This gear tells a ten-turn potentiometer how far a robot's steering drive has turned.

- It sits on the steel hub of the drive's chain sprocket: 27.95 mm across, standing 13.2 mm above the sprocket's tooth face (the datum).
- The chain rises 2.2 mm above the datum. Where it wraps the sprocket, its inner edge is 21.4 mm from the axis.
- The potentiometer's axis is 48 mm from the sprocket's. Its aluminium gear has 26 teeth of module 1, between 7 and 12 mm above the datum.
- The sprocket makes 2.25 turns over the steering range, at up to 193 rpm, both ways.
- It only turns the potentiometer, so the torque is very small. Play between sprocket and sensor is a steering error.
- It must be possible to set its angle when the wheels are straight.
- No lubrication, indoors. Two a year.

A centre distance of 48 mm with 26 teeth of module 1 leaves 70 teeth here. The potentiometer then makes 2.25 × 70/26 = 6.1 of its ten turns, with a margin at both ends.

The load is tiny and there is no oil, so acetal on aluminium suits it. The blank is turned from bar and the teeth are hobbed 0.08 mm thin for backlash.

The 28 mm bore fits straight on the sprocket's hub, so play in the motor's key does not reach the reading. A 7 mm long hub, 40 mm across, stands 1.4 mm inside the chain's wrap and lifts the 5 mm wide teeth 4.8 mm clear of the chain. The whole gear is 12 mm high and stays within the 13.2 mm of steel hub.

One M3 set screw holds it at any angle, for zeroing. It has about 6 mm of thread in the plastic.

The model, in CadQuery:

```python
"""Motor gear. It sits on the drive sprocket's hub, so that the potentiometer reads the sprocket itself."""

import math
import cadquery as cq

LEAD_IN = 0.4  # chamfer of bores, spigots and shaft ends
DRIVE_HUB = 28
SENSOR_MODULE, SENSOR_TEETH, GEAR_HUB, GEAR_W = 1, (70, 26), 7, 5  # the whole steering range takes six of the potentiometer's ten turns
HUB_D = 40
BACKLASH = 0.08
SET_SCREW = 3


def polar(r, degrees):
    return r * math.cos(math.radians(degrees)), r * math.sin(math.radians(degrees))


def gear(module, teeth, width, backlash=0.0):
    """Involute spur gear, 20 degrees, with a tooth on +x."""
    pitch, pressure = module * teeth / 2, math.radians(20)
    base, tip, root = pitch * math.cos(pressure), pitch + module, pitch - module * 1.25

    def involute(a):
        return math.tan(a) - a

    def half(r):
        return math.degrees((module * math.pi / 2 - backlash) / (2 * pitch) + involute(pressure) - involute(math.acos(base / r)))

    middle = (root + tip) / 2
    outline = cq.Workplane("XY").moveTo(*polar(root, -half(root)))
    for k in range(teeth):
        a = 360 * k / teeth
        if k:
            outline = outline.lineTo(*polar(root, a - half(root)))
        outline = (
            outline
            .threePointArc(polar(middle, a - half(middle)), polar(tip, a - half(tip)))
            .lineTo(*polar(tip, a + half(tip)))
            .threePointArc(polar(middle, a + half(middle)), polar(root, a + half(root)))
        )
    return outline.close().extrude(width)


height = GEAR_HUB + GEAR_W
hub_r, bore_r = HUB_D / 2, DRIVE_HUB / 2
tip_r = SENSOR_MODULE * (SENSOR_TEETH[0] + 2) / 2

# Half section (r, z); the rim's chamfers run on past the tooth tips
blank = (
    cq.Workplane("XZ")
    .polyline([
        (hub_r - LEAD_IN, 0),
        (hub_r, LEAD_IN),
        (hub_r, GEAR_HUB),
        (tip_r - LEAD_IN, GEAR_HUB),
        (tip_r + LEAD_IN, GEAR_HUB + 2 * LEAD_IN),
        (tip_r + LEAD_IN, height - 2 * LEAD_IN),
        (tip_r - LEAD_IN, height),
        (bore_r + LEAD_IN, height),
        (bore_r, height - LEAD_IN),
        (bore_r, LEAD_IN),
        (bore_r + LEAD_IN, 0),
    ])
    .close()
    .revolve(360, (0, 0, 0), (0, 1, 0))
)

# Threads are drawn at their major diameter
set_screw_hole = (
    cq.Workplane("YZ")
    .center(0, GEAR_HUB / 2)
    .circle(SET_SCREW / 2)
    .extrude(hub_r + 1)
)

result = (
    blank
    .intersect(gear(SENSOR_MODULE, SENSOR_TEETH[0], height, BACKLASH))
    .cut(set_screw_hole)
)
```
